This is the front half of a welded paint tank for water-based mineral coating, about 1.6 kg/L, which is washed out daily. The tank's top and bottom plates are 374 x 268 mm with 10 mm corner radii, and stand 590 mm apart. The back half closes the other long side and reaches halfway along both short sides. All hose connections are on the front. Measured from the middle of its lower edge, toward the robot's rear and up, they are an 18 mm suction tube at (28, 481.5), a 33.7 mm filler stub at (23, 561.5) and a 22 mm return stub at (85, 561.5). All three are welded in. The tank stands in a tray that is 378 x 272 mm inside.

Wet coating and daily washing call for stainless, and everything is welded, so the wall is 2 mm 304 sheet, laser-cut, folded and later passivated with the tank.

It is a U: a 374 mm front with two 134 mm legs. The upright seams then fall in the middle of the flat short sides, where they are easy to weld and grind. The folded corners have an 8 mm inside radius, so a brush reaches into them, and 10 mm outside, matching the top and bottom plates.

The three holes are cut 0.2 mm over their stubs, enough to slip them in and still close the gap with the weld. All lie high, so no connection sits under the full head of coating.

At the bottom that head is 0.59 m x 1,600 x 9.81 = 9.3 kPa. The flat front will bulge a little under it, which is to be checked with a full tank.

The model, in build123d:

```python
"""Tank port wall."""

from build123d import *

SHEET = 1.5
FLOOR_Z = 315
TANK_X, TANK_Y, TANK_H, TANK_R, TANK_T = (-364, 10), (-60, 208), 590, 8, 2
SUCTION_AT, FILLER_AT, RETURN_AT, FILLER_D = (-205, 800), (-200, 880), (-262, 880), 33.7
DIP_D = 18
TANK_MID = (sum(TANK_X) / 2, sum(TANK_Y) / 2)
CUT = Mode.SUBTRACT
ORIGIN = [(0, 0)]


def boss(d, z, at=ORIGIN, on=Plane.XY, mode=Mode.ADD):
    with BuildSketch(on.offset(z[0])) as outline:
        with Locations(*at):
            Circle(d / 2)
    extrude(outline.sketch, z[1] - z[0], dir=on.z_dir, mode=mode)


def bore(d, z, at=ORIGIN, on=Plane.XY):
    boss(d, z, at, on, CUT)


def channel(web, leg, t, r, length):
    """A folded U along z: the web's outside lies on x = 0, and the legs point to +x."""
    with BuildSketch() as outline:
        with Locations((leg, 0)):
            RectangleRounded(2 * leg, web, r + t)
            RectangleRounded(2 * (leg - t), web - 2 * t, r, mode=CUT)
            Rectangle(2 * leg, 2 * web, align=(Align.MIN, Align.CENTER), mode=CUT)
    extrude(outline.sketch, length)


END = Plane.YZ
TANK_L, TANK_W = TANK_X[1] - TANK_X[0], TANK_Y[1] - TANK_Y[0]
TANK_Z = FLOOR_Z + SHEET + TANK_T
ports = [(DIP_D, SUCTION_AT), (FILLER_D, FILLER_AT), (22, RETURN_AT)]

with BuildPart() as wall:
    channel(TANK_L, TANK_W / 2, TANK_T, TANK_R, TANK_H)
    for d, (x, z) in ports:
        bore(d + 0.2, (0, TANK_T), [(TANK_MID[0] - x, z - TANK_Z)], END)

result = wall.part
```
